- Roof of the coolant channel in an aluminium cathode base. Datum: the base's axis and its flat top face.
- The channel is 11 mm wide and runs at radii of 53.5 and 75 mm. Its floor lies 12 mm below the top face, and the water needs most of that depth. At 0° the inner run is interrupted by solid metal, between round ends that are centred at 14° to either side.
- The base may be recessed to suit the cover between radii of 40.5 and 92 mm.
- A pedestal lies on the top face, with helium at 8 Torr in the joint. Nothing may stand proud.
- A high-voltage socket, 6 mm across, rises through the base at radius 53.5 mm, 0°. Its hole is open to air below, so an O-ring of 1.78 mm cord and 6 mm mean radius must seal round it against the pedestal.
- Water at 4 bar, so about 0.5 MPa across the cover. No rubber may separate water from vacuum.
- Yearly need: 200.

Water under pressure lies directly below a vacuum joint, and rubber is ruled out between them. The cover is therefore a flat ring of 6061, the same alloy as the base, vacuum brazed into a recess. It is turned 0.5 mm thicker than drawn and faced flush with the base's top after brazing; the socket's hole and the groove are cut last.

- **Diameters:** 87.1 mm inside and 169.9 mm outside. This leaves brazed lands 4.4 mm wide beyond both channels, and the metal between the two runs is brazed as well. The ring has 0.05 mm of play at each edge of its recess.
- **Thickness:** 3 mm, which leaves 9 mm for the water. Over the 11 mm channel the bending stress is 0.5 × 11² / (2 × 3²) = 3.4 MPa. Brazing, at about 590 °C, takes the T6 temper out of ring and base alike, but even annealed the alloy yields only at about 55 MPa, 16 times as much.
- **Socket hole:** 6.4 mm, for the 6 mm socket. The O-ring's groove round it is 1.35 mm deep and leaves only 1.65 mm of cover, but it lies wholly over the solid metal between the channel's ends, so no water presses there.

CAD program (build123d, mm):

```python
"""Channel cover."""

from functools import cache
from build123d import *

X = Vector(1, 0, 0)
Z = Vector(0, 0, 1)
COOLANT_R = 53.5
CHANNEL_COVER_RS = (43.5, 85)
CHANNEL_COVER_T = 3
SOCKET_WAY_D = 6.4
FACE_SEALS = {
    "Lid seal": (158, 3.53), "Gas seal": (3.5, 1.5), "Window seal": (10.5, 1.78), "Gauge seal": (6, 1.78), "Insulator seal": (84, 3.53),
    "Well seal": (19.5, 1.78), "Pedestal seal": (94, 2.62), "Throttle seal": (54, 2.62),
    "Gate seal": (53, 2.62), "Pump cover seal": (28, 1.78), "Riser seal": (11, 1.78), "Socket seal": (12, 1.78), "Poppet seal": (18.3, 2.62), "Inlet seal": (56, 5.3),
    "Cylinder head seal": (10.5, 1.78), "Pilot seal": (3.5, 1.5),
}
GROOVE_DEPTH = 0.76
GROOVE_WIDTH = 1.33


def aim(at, way, x=None):
    """The place at a point whose z runs along way."""
    return Plane(at, x_dir=x, z_dir=way).location


def about(size, middle=0):
    return middle - size / 2, middle + size / 2


def rod(d, places, way, length, mode=Mode.ADD):
    with Locations(*[aim(at, way) for at in places]):
        Cylinder(d / 2, length, align=(Align.CENTER, Align.CENTER, Align.MIN), mode=mode)


def drill(d, places, way, depth):
    rod(d, places, way, depth, Mode.SUBTRACT)


def turned(profile, mode=Mode.ADD, start=0, arc=360):
    """A profile of (r, z) revolved about z."""
    with BuildSketch(Plane.XZ.rotated((0, 0, start))) as section:
        Polygon(*profile, align=None)
    add(revolve(section.sketch, Axis.Z, arc, mode=Mode.PRIVATE), mode=mode)


def ring(rs, zs, mode=Mode.ADD, start=0, arc=360):
    turned([(rs[0], zs[0]), (rs[1], zs[0]), (rs[1], zs[1]), (rs[0], zs[1])], mode, start, arc)


def face_groove(name, at, out):
    """The groove of a round seal in a face that looks along out."""
    r, cord = FACE_SEALS[name]
    with Locations(aim(at, out)):
        ring(about(GROOVE_WIDTH * cord, r), (-GROOVE_DEPTH * cord, 0), Mode.SUBTRACT)


CHUCK_LEAD = X * COOLANT_R


@cache
def make_channel_cover():
    with BuildPart() as cover:
        ring((CHANNEL_COVER_RS[0] + 0.05, CHANNEL_COVER_RS[1] - 0.05), (-CHANNEL_COVER_T, 0))
        drill(SOCKET_WAY_D, [CHUCK_LEAD], -Z, CHANNEL_COVER_T)
        face_groove("Gauge seal", CHUCK_LEAD, Z)
    return cover.part


result = make_channel_cover()
```
